- Keeps the hardened end faces of four planet gears from wearing into an aluminium carrier, in the reducers of a walking robot.
- Planets: on 8 mm fixed pins, four on a 52.8 mm circle round the carrier's axis. Their bores are 11 mm, with a 0.4 mm chamfer at each end.
- Space along the axis: 0.6 mm between gear and carrier, of which 0.1 must remain as play.
- Carrier: a boss 30 mm across in the middle; posts between the planets begin 22 mm from the axis. The sun gear, 27.6 mm across, passes through.
- The planets spin at up to 2,000 rpm on their pins, in grease. Spur teeth, so end loads are light.
- 36 a year.

Hard steel gears need a hard, smooth face to rub on, and there is only 0.5 mm for it. Hardened spring-steel strip comes at that thickness with a finished surface, so it needs only laser cutting and a brush along the burr.

Four loose washers could spin with the gears and wear the aluminium behind them. One plate for all four cannot turn, because the pins hold it. Each pin passes an 8.2 mm hole in a 14 mm lobe, which leaves a rubbing face from 11.8 mm, where the chamfer of the gear's bore ends, to 14 mm.

A ring joins the lobes. Its 36 mm bore clears the boss by 3 mm and the sun by 4.2, and its 43 mm outside stays 0.5 mm short of the posts.

The part in OpenSCAD (millimetres):

```openscad
// Thrust plate.

$fn = 180;

MODULE = 0.6;
SUN_TEETH = 44;
WHEEL_TEETH = 44;
PIN_D = 8;
THRUST_LOBE = 14;
THRUST_T = 0.5;
THRUST_PLATE = [36, 43];  // bore, ring

function circle_of(d, count, start = 0) =
    [for (k = [0 : count - 1]) let (a = start + k * 360 / count) d / 2 * [cos(a), sin(a)]];

PLANETS = circle_of(MODULE * (SUN_TEETH + WHEEL_TEETH), 4);

module thrust_outline(bore, d, pins) {
    difference() {
        union() {
            circle(d = d);
            for (p = pins) translate(p) circle(d = THRUST_LOBE);
        }
        for (p = pins) translate(p) circle(d = PIN_D + 0.2);
        circle(d = bore);
    }
}

// Hard strip between the planets' ends and the aluminium carrier; the pins keep it from turning.
module thrust_plate(bore, d, pins) {
    linear_extrude(THRUST_T) thrust_outline(bore, d, pins);
}

thrust_plate(THRUST_PLATE[0], THRUST_PLATE[1], PLANETS);
```
